When a mobile robot docks, it leans on a station's steel rail with two buffers, one each side of its centre plane, and each may take 300 N. The rail is 30 mm high, and its face must stop 52 mm ahead of the robot's flat front skin. That skin is flat out to 138 mm from the centre plane, then curves back with a radius of 105 mm. Behind it, M6 nuts wait at 102 and 124 mm from the centre plane, level with the rail's middle. The skin there is 1.5 mm of DC01 steel with 6.6 mm holes; the nuts are pressed into the back of a 2 mm beam that lies against it, and fill the beam's 8.7 mm holes only 0.9 mm deep. The base's cover lies 40 mm below that level. Docking happens many times an hour, indoors, and must neither mark the rail nor loosen the screws; 120 buffers a year.

Repeated contact with steel calls for a plastic that slides and does not chip, so the block is acetal, routed from plate 35 mm thick. It spans 90 to 185 mm from the centre plane, and its back follows the skin's flat and curve, so it seats over its full width. The front corners have a radius of 25 mm and slide along the rail if the robot arrives askew. On the 45 mm flat between them, less one screw hole, 300 N is about 0.25 MPa.

Acetal creeps under a screw head. Each hole is therefore 8.2 mm for its last 10 mm, widened to 12.5 mm over the final 3 mm, and takes a steel sleeve with a foot that carries the clamping force. Ahead of that, a 13 mm counterbore sinks the head more than 30 mm behind the face.

The foot is there for the skin's sake. A plain sleeve 8 mm wide is narrower than the 8.7 mm hole in the beam, so only the skin would hold it up. Tightened to 6 N m, a screw pulls with about 5 kN, and 5000 / (π x 8 x 1.5) is 133 MPa of shear, where DC01 may yield at 81 MPa: the skin would dish and the screw loosen. A foot 12 mm wide and 3 mm thick reaches past the hole and rests on skin and beam at about 93 MPa, where DC01 bears at least 140 MPa in compression.

The sleeve's designer is asked for this foot on a sleeve 10 mm long in all, 8 mm wide ahead of the foot and bored 6.2 mm. It is to be turned from C45: the neck's 20.1 mm² carry 5 kN at 249 MPa, which C45 bears and mild steel, at 235 MPa, does not. The sleeves go in from the back, before the block is put on the skin.

Outline and holes are symmetrical about mid height, so the same piece, turned over, fits the other side.

CAD program (CadQuery, mm):

```python
"""Dock buffer, as it sits on the robot's right. Front is -x, and the skin's flat lies at x = -282; y = 0 is the robot's centre plane, z = 0 the block's mid height."""

import cadquery as cq

DECK_X = (-282, 312)
DECK_Y = 243
DECK_R = 105
DOCK_Z, DOCK_X, DOCK_Y, DOCK_GRIP = (406, 441), -334, (90, 185), 10

DOCK_SEATS = [(y, 0) for y in (102, 124)]

half = (DOCK_Z[1] - DOCK_Z[0]) / 2

deck = (
    cq.Workplane("XY")
    .center(sum(DECK_X) / 2, 0)
    .rect(DECK_X[1] - DECK_X[0], 2 * DECK_Y)
    .extrude(half, both=True)
    .edges("|Z")
    .fillet(DECK_R)
)

skin_side = cq.Workplane("YZ", origin=(DECK_X[0], 0, 0))
seat_side = cq.Workplane("YZ", origin=(DECK_X[0] - DOCK_GRIP, 0, 0))

result = (
    cq.Workplane("XY")
    .center((DOCK_X - 260) / 2, sum(DOCK_Y) / 2)
    .rect(-260 - DOCK_X, DOCK_Y[1] - DOCK_Y[0])
    .extrude(half, both=True)
    .edges("|Z and <X")
    .fillet(25)
    .cut(deck)
    # steel sleeves take the screws' force
    # the sleeves' feet reach past the holes in the beam behind the skin
    .copyWorkplane(skin_side)
    .pushPoints(DOCK_SEATS)
    .cboreHole(8.2, 12.5, 3)
    .copyWorkplane(seat_side)
    .pushPoints(DOCK_SEATS)
    .hole(13, 50)
)
```
